Restaurant staff open this cover, 200 of which are needed a year, to reach the batteries at the back of a robot's skirt. The opening is 292 mm wide and 190 mm high, centred 262 mm above the floor, in a curved shell that is an oval about the figure's axis: roughly 262 mm in half width and in depth at 149 mm up, and 246 by 241 mm at 375 mm up. M4 threads lie in the shell 158 mm to either side of the centre, 75 mm above and below it, and their nuts' heads stand 1 mm proud; the floor is mopped and drinks may run down the shell.

Lying on the outside, the cover can overlap its opening, but to shed water it also needs a seal along its top and sides. It is 340 x 226 mm, so it laps 24 mm at the sides, enough to take in the threads, and 18 mm above and below.

A flat plate would stand off a shell that curves both ways. So it is vacuum-formed in 2 mm ABS to the shell's own shape, moved out by 1.1 mm: the cover then rests on the four nut heads and not on the paint. It is sawn to size and drilled in a jig.

The holes are 4.5 mm and square to the curved surface, so that the screw heads sit flat. The nut heads leave a gap of 1.1 mm all round. Open at the top, it would let a drink that runs down the shell get behind the cover and in over the opening's upper edge, to the batteries. So a strip of soft closed-cell foam tape, 8 mm wide and 2 mm thick, is stuck to the cover's inside: flush along the whole top edge, and from there down both sides to the bottom edge, between the opening and the nuts' heads, where about 10 mm is free along the curve. The screws press it to about 1.1 mm, so that it closes on the shell. The bottom stays open to drain, and the cover is not watertight against a jet.

CAD program (CadQuery, mm):

```python
"""Hatch."""

import math
import cadquery as cq

X, Y, Z = cq.Vector(1, 0, 0), cq.Vector(0, 1, 0), cq.Vector(0, 0, 1)
CLEAR = {3: 3.4, 4: 4.5, 5: 5.5, 6: 6.6, 8: 9}  # clearance hole for each thread
ARCH_POINTS = 21
DRAFT = 2
SHELL = 3
PANEL_WALL = 2
SKIRT_ROWS = [  # z, half width, depth to the back
    (85, 265, 265), (180, 261, 261), (260, 256, 255), (340, 250, 246), (420, 241, 233), (500, 227, 215),
    (580, 207, 191), (665, 181, 160), (725, 159, 136), (785, 139, 113), (845, 120, 94)]
HATCH_Z = 262
HATCH = (340, 226)
HATCH_SCREWS = (316, 150)
RIVET_NUT_HEAD = 1


def flowing(rows, count):
    """Rows at even steps, on curves that pass through the given ones and never overshoot."""
    steps = [math.dist(a, b) for a, b in zip(rows, rows[1:])]
    rates = [[(v - u) / h for u, v in zip(a, b)] for a, b, h in zip(rows, rows[1:], steps)]
    slopes = [rates[0], *([2 * p * q / (p + q) if p * q > 0 else 0 for p, q in zip(a, b)] for a, b in zip(rates, rates[1:])), rates[-1]]
    out = []
    for i in range(count):
        s, k = i * sum(steps) / (count - 1), 0
        while k < len(steps) - 1 and s > steps[k]:
            s, k = s - steps[k], k + 1
        t, h = s / steps[k], steps[k]
        out.append([(1 + 2 * t) * (1 - t) ** 2 * a + t * (1 - t) ** 2 * h * p + t * t * (3 - 2 * t) * b + t * t * (t - 1) * h * q
                    for a, b, p, q in zip(rows[k], rows[k + 1], slopes[k], slopes[k + 1])])
    return out


def arch(z, half_width, depth):
    """Points of half an elliptic section, from -x over +y to +x. The sides lean in by the draft."""
    points = []
    for k in range(ARCH_POINTS):
        c, s = -math.cos(k * math.pi / (ARCH_POINTS - 1)), math.sin(k * math.pi / (ARCH_POINTS - 1))
        lean = math.tan(math.radians(DRAFT)) * s * (1 - s) * depth / half_width
        points.append(cq.Vector(half_width * c * (1 - lean), depth * s, z))
    return points


def half_body(arches, inset=0.0, past=0.0):
    """The solid lofted through arches, its skin moved in by inset and carried on by past beyond the parting plane."""
    last, wires = len(arches) - 1, []
    flare = X * (past * math.tan(math.radians(DRAFT)))
    for i, row in enumerate(arches):
        points = []
        for k, point in enumerate(row):
            along = arches[min(i + 1, last)][k] - arches[max(i - 1, 0)][k]
            around = row[k + 1] - row[k - 1] if 0 < k < ARCH_POINTS - 1 else Y * (1 if k == 0 else -1)
            move = along.cross(around).normalized() * -inset
            if i in (0, last):
                move = cq.Vector(move.x, move.y, 0)
            points.append(point + move)
        feet = [points[-1], points[-1] - Y * past + flare, points[0] - Y * past - flare, points[0]]
        wires.append(cq.Wire.assembleEdges([
            cq.Edge.makeSpline(points, parameters=list(range(ARCH_POINTS))),
            *(cq.Edge.makeLine(p, q) for p, q in zip(feet, feet[1:])),
        ]))
    return cq.Solid.makeLoft(wires)


PAST = 12  # how far bodies and forming tools run on beyond a parting plane
FAR = 400  # outside every shell


def skirt_body(inset=0.0):
    """The back of the skirt."""
    return half_body([arch(*row) for row in flowing(SKIRT_ROWS, 16)], inset, PAST + inset)


def on_skin(body, start, way):
    """Where a ray along -y first meets a body, and the normal there."""
    ray = cq.Edge.makeLine(start, cq.Vector(start.x, 0, start.z))
    point = cq.Workplane(obj=ray.intersect(body)).vertices(">Y").val().Center()
    face = body.facesIntersectedByLine(start, way, direction="AlongAxis")[0]
    return point, face.normalAt(point)


HATCH_LIFT = RIVET_NUT_HEAD + 0.1  # foam tape 8 x 2, stuck inside along the top and down both sides, fills this gap

hatch = (
    cq.Workplane(obj=skirt_body(-HATCH_LIFT - PANEL_WALL))
    .cut(cq.Workplane(obj=skirt_body(-HATCH_LIFT)))
    .intersect(
        cq.Workplane("XY")
        .box(HATCH[0], FAR, HATCH[1], centered=(True, False, True))
        .translate((0, 0, HATCH_Z))
    )
)

# Screw holes, square to the skirt where the hatch's rivet nuts sit
skirt = skirt_body()
for x in (-HATCH_SCREWS[0] / 2, HATCH_SCREWS[0] / 2):
    for z in (HATCH_Z - HATCH_SCREWS[1] / 2, HATCH_Z + HATCH_SCREWS[1] / 2):
        point, normal = on_skin(skirt, cq.Vector(x, 300, z), -Y)
        hatch = hatch.cut(
            cq.Workplane(cq.Plane(origin=point, normal=normal))
            .circle(CLEAR[4] / 2)
            .extrude(2 * SHELL, both=True)
        )

result = hatch
```
